Each winch drum is held on its shaft by a washer and one M5 screw in the shaft's end. Please make one washer that suits both kinds of drum.

On the first kind it presses on the inner ring of a 6201 bearing, whose face runs from 12 to about 18.4 mm in diameter; it must not touch the outer ring. It turns inside a fixed cover with a 27 mm hole. On the second kind it presses on an aluminium hub with a 14 mm bore and a keyway 5 mm wide and about 2 mm deep. There two drums face each other, with 12 mm between their hubs, and each turns on its own. In both cases the shaft ends 0.5 mm below the face to be clamped.

The screw clamps with about 3 kN. The rig works indoors, and we need 60 a year.

Two faces limit the diameter. It must stay within the bearing's 18.4 mm inner ring, yet cover a 14 mm bore. At 18 mm it does both. On the hub it bears on about 90 mm² beside the keyway, so 3 kN gives 33 MPa, which aluminium stands.

Height is tight where two drums face each other. Each side has 6 mm, and the washer takes 4 mm. A raised screw head would use up the rest, so the hole is countersunk to 11.2 mm and the M5 head lies flush. That leaves 4 mm between the two turning washers. Below the countersink, 1.15 mm of the 5.5 mm hole stays straight.

The shaft's end lies 0.5 mm lower, so the washer presses on ring or hub and not on the shaft.

I turn it from stainless 303 bar, which cuts freely and needs no coating on a face that clamps a bearing.

CAD program (CadQuery, mm):

```python
"""End washer."""

import cadquery as cq

END_WASHER_D = 18
END_WASHER_T = 4
CLEAR = {3: 3.4, 4: 4.5, 5: 5.5, 6: 6.6, 8: 9, 10: 11}
SINK = {4: 9, 5: 11.2}  # ISO 10642 heads

washer = (
    cq.Workplane("XY")
    .circle(END_WASHER_D / 2)
    .extrude(END_WASHER_T)
    .faces(">Z")
    .workplane()
    .cskHole(CLEAR[5], SINK[5], 90)
)

result = washer
```
